A crawler's sprocket hub is driven from a sealed gear case by this part, at 54 rpm with up to 350 N m, while the track pulls sideways with 2.6 kN and the gear's teeth push with 6 kN. Measure from the outboard face of the outer bearing, outboard positive. Two bearings, 40 mm bore and 18 mm wide, end at 0 and at -74 mm, with a 56 mm spacer between their inner rings. The gear sits from -127 to -92 mm, with a 32 mm hexagon bore for the first 24 mm and a 38 mm round bore after it. Seals for a 50 mm shaft run between 8 and 40 mm, the outer ones in sea water and sand. The hub's 36 mm square bore, with 5.5 mm corner radii, lies from 40 to 70 mm, and the track pulls at 20 mm. Both gear and hub are held by screws in the ends. Twenty a year.

The outer end is wet and carries the seals, so the shaft is stainless 316, turned from bar and then milled for its two driving shapes. It is 196 mm long.

Bare 316 has about 200 HB, where a lip seal wants 45 HRC, and the lip seal that rubs on the land between 8 and 16 mm would wear a groove and leak. So the land has hard chrome from 6 to 18 mm, 0.05 mm thick: it is turned to 49.9 mm there, plated, and plunge-ground flush at 50 mm. The chrome has at least 800 HV, where 45 HRC is about 450, and it lies behind the outer seals, out of the sea water.

Diameters step up from the gear end: 38 mm for the gear, 40 mm for the bearings, then 50 mm. The gear and both bearings go on from one side, and the 50 mm step is the bearings' shoulder as well as the seals' land.

The hexagon is the weakest section in torsion: 5.3 × 350,000 / 32³ = 57 MPa at peak. The hub end is a square with its corners turned to 44 mm, so the 50 mm seals pass over it without being cut. Cones lead the gear, seals and hub on. An M8 thread in one end clamps the gear, and an M12 in the other holds the hub.

CAD program (CadQuery, mm):

```python
"""Drive shaft. Cones lead the gear onto the hexagon, the seals onto their land and the hub onto the square.
z points outboard from the track's middle, so the brief's datum, the outer bearing's outboard face, is at z = -20."""

import math

import cadquery as cq

LEAD = 0.5  # lead-in of bores, spigots and shaft ends
UNF = 11.11  # 7/16-20 UNF, the thread of wet-mate bulkhead connectors
THREAD_PITCH = {3: 0.5, 4: 0.7, 5: 0.8, 6: 1, 8: 1.25, 10: 1.5, UNF: 1.27, 12: 1.75}
TAP_DRILL = {3: 2.5, 4: 3.3, 5: 4.2, 6: 5, 8: 6.8, 10: 8.5, UNF: 9.9, 12: 10.2}
POD_IN = -110
CASE_T = 40
CASE_U = POD_IN - CASE_T
GEAR_U = CASE_U + 3
BEARING, BEARING_U = (40, 80, 18), (-112, -38)  # 6208
SEAL_LAND = 50  # as ground; hard chrome 0.05 thick from z = -14 to -2, under the lip seal
GEAR_SEAT_D = 38
SHAFT_SQUARE = 36
SQUARE_CORNERS = 44
GEAR_HEXAGON, GEAR_HEXAGON_END = 32, GEAR_U + 24  # 90 MPa on its flats at peak torque
SPROCKET_T = 25
SPROCKET_U = 25
HUB_WEB_U = 20
HUB_FACE_U = SPROCKET_U + SPROCKET_T


def tapped_hole(size, depth):
    """A blind thread, drilled two pitches deeper than it is tapped."""
    drilled = depth + 2 * THREAD_PITCH[size]
    core = cq.Workplane("XY").circle(TAP_DRILL[size] / 2).extrude(-drilled)
    return core.union(cq.Workplane("XY").circle(size / 2).extrude(-depth))


start, shoulder, end = GEAR_U + 0.5, BEARING_U[1] + BEARING[2], HUB_FACE_U - 0.5
seat_u = BEARING_U[0] + 0.5
gear_r, bearing_r = (GEAR_SEAT_D - 0.02) / 2, (BEARING[0] + 0.01) / 2
land_r, square_r = SEAL_LAND / 2, SQUARE_CORNERS / 2

shaft = (
    cq.Workplane("XZ")
    .polyline([
        (0, start),
        (gear_r - 4, start),
        (gear_r, start + 2.5),
        (gear_r, seat_u),
        (bearing_r - LEAD, seat_u),
        (bearing_r, seat_u + LEAD),
        (bearing_r, shoulder),
        (land_r - LEAD, shoulder),
        (land_r, shoulder + LEAD),
        (land_r, HUB_WEB_U - 4),
        (land_r - 1.5, HUB_WEB_U),
        (square_r, HUB_WEB_U),
        (square_r, end - 3),
        (square_r - 5, end),
        (0, end),
    ])
    .close()
    .revolve(360, (0, 0), (0, 1))
)

around_square = (
    cq.Workplane("XY", origin=(0, 0, HUB_WEB_U))
    .circle(SEAL_LAND)
    .rect(SHAFT_SQUARE - 0.06, SHAFT_SQUARE - 0.06)
    .extrude(end - HUB_WEB_U)
)
around_hexagon = (
    cq.Workplane("XY", origin=(0, 0, start))
    .circle(GEAR_SEAT_D)
    .polygon(6, (GEAR_HEXAGON - 0.06) / math.cos(math.pi / 6))
    .extrude(GEAR_HEXAGON_END - GEAR_U)
)

result = (
    shaft.cut(around_square)
    .cut(around_hexagon)
    .cut(tapped_hole(12, 25).translate((0, 0, end)))
    .cut(tapped_hole(8, 16).rotate((0, 0, 0), (1, 0, 0), 180).translate((0, 0, start)))
)
```
